Each one-way valve in a hand-primed aquarium siphon needs a rigid carrier, trapped where the pump's soft neck screws into a cup, and the same part serves at the inlet, with its flap in the neck, and at the outlet, with its flap in the cup: 400,000 a year. From the cup's mouth, the neck reaches in 10.5 mm, 22.8 mm outside and 20.5 mm inside, and tends to duck inward out of its thread; the cup's 22.8 mm bore ends at 12.1 mm in a 45° shoulder down to a 20.5 mm chamber that narrows 0.75° a side, and the joint must seal at 20 kPa. The flap is a 13 mm disc that needs a flat face, a passage of at least 9 mm, and, 8.2 mm from the disc's centre, an opening for a soft tang of 4.2 by 1.5 mm that grips 1.2 mm below its head.

One part for both places means two like ends on a middle flange. It is a polypropylene thimble, 21 mm long, with walls of about 1 mm. Beside the flange, each end is 0.04 mm a side larger than its bore. It backs the neck under nearly all of the thread.

The flange is 22.5 mm across and 1.2 mm thick, with a 45° cone on either side. One meets the cup's shoulder. The neck's end is drawn up the other and pinched against the cup by 0.3 mm.

The closed end is a 1.4 mm plate. Its 9.5 mm port lies 0.5 mm off centre to make room for a 4 by 1.3 mm slot, which squeezes the tang by 0.1 mm a side. The plate is 0.2 mm thicker than the tang's grip, so the flap is drawn down.

A flat 0.5 mm deep on the rim keeps the gate's stub clear of the cup.

The part in CadQuery (millimetres):

```python
"""Valve seat. A thimble with two like ends: one is pressed into a housing, the other backs the bulb's neck. The flap lies outside its plate. The origin is the middle of the flange, 11.5 mm inside the cup's mouth, and X runs with the flow, out through the plate."""

from math import radians, tan
import cadquery as cq

LONG_DRAFT = 0.6
LONG_TAPER = tan(radians(LONG_DRAFT))
EDGE_R = 0.5
TIGHT = 0.04  # interference a side of seated faces; the cones and the neck's squeezed wall do the holding
NECK_BORE = 20.5  # bored after blowing
SEAT_L, SEAT_WALL, PLATE_T = 21, 1.2, 1.4
SEAT_DRAFT = 0.75  # slight, so that the seat backs the neck closely under its thread
FLANGE_D, FLANGE_T = 22.5, 1.2  # trapped between the neck and the cup's shoulder, with a sealing cone on either side
GATE_FLAT = 0.5  # sinks the gate's vestige below the flange's rim
WEDGE_L = 0.7
WEDGE_H = 0.7
PORT_D, PORT_DROP = 9.5, 0.5  # the port lies off centre, to leave room for the hinge
SLOT_FOR_TANG = (4, 1.3)
TANG_AT = 8.2


def half_section(*corners):
    """The outline closed to the X axis, to be revolved."""
    return cq.Workplane("XY").polyline([(corners[0][0], 0), *corners, (corners[-1][0], 0)]).close()


def seat_end(length):
    """Corners of either end of a valve seat, from its flange to that length from its middle."""
    r, foot = NECK_BORE / 2 + TIGHT, FLANGE_T / 2 + WEDGE_L
    return [(FLANGE_T / 2, r + WEDGE_H), (foot, r), (length, r - (length - foot) * tan(radians(SEAT_DRAFT)))]


def seat_room():
    r = NECK_BORE / 2 - SEAT_WALL
    return (
        half_section((-SEAT_L / 2, r + (SEAT_L - PLATE_T) * LONG_TAPER), (SEAT_L / 2 - PLATE_T, r))
        .revolve(360, (0, 0, 0), (1, 0, 0))
        .faces(">X").edges().fillet(0.3)
    )


half = [(FLANGE_T / 2, FLANGE_D / 2), *seat_end(SEAT_L / 2)]
room = seat_room()
gate_flat = cq.Workplane("XY").box(SEAT_L, FLANGE_D, FLANGE_D).translate((0, FLANGE_D - GATE_FLAT, 0))
openings = (
    cq.Workplane("YZ", origin=(SEAT_L / 2, 0, -PORT_DROP))
    .circle(PORT_D / 2)
    .moveTo(0, TANG_AT).rect(*SLOT_FOR_TANG)
    .extrude(2 * PLATE_T, both=True)
)
seat = (
    half_section(*[(-x, y) for x, y in half[::-1]], *half)
    .revolve(360, (0, 0, 0), (1, 0, 0))
    .faces("<X or >X").edges().fillet(EDGE_R)
    .cut(room)
    .cut(gate_flat)
    .cut(openings)
)

result = seat
```
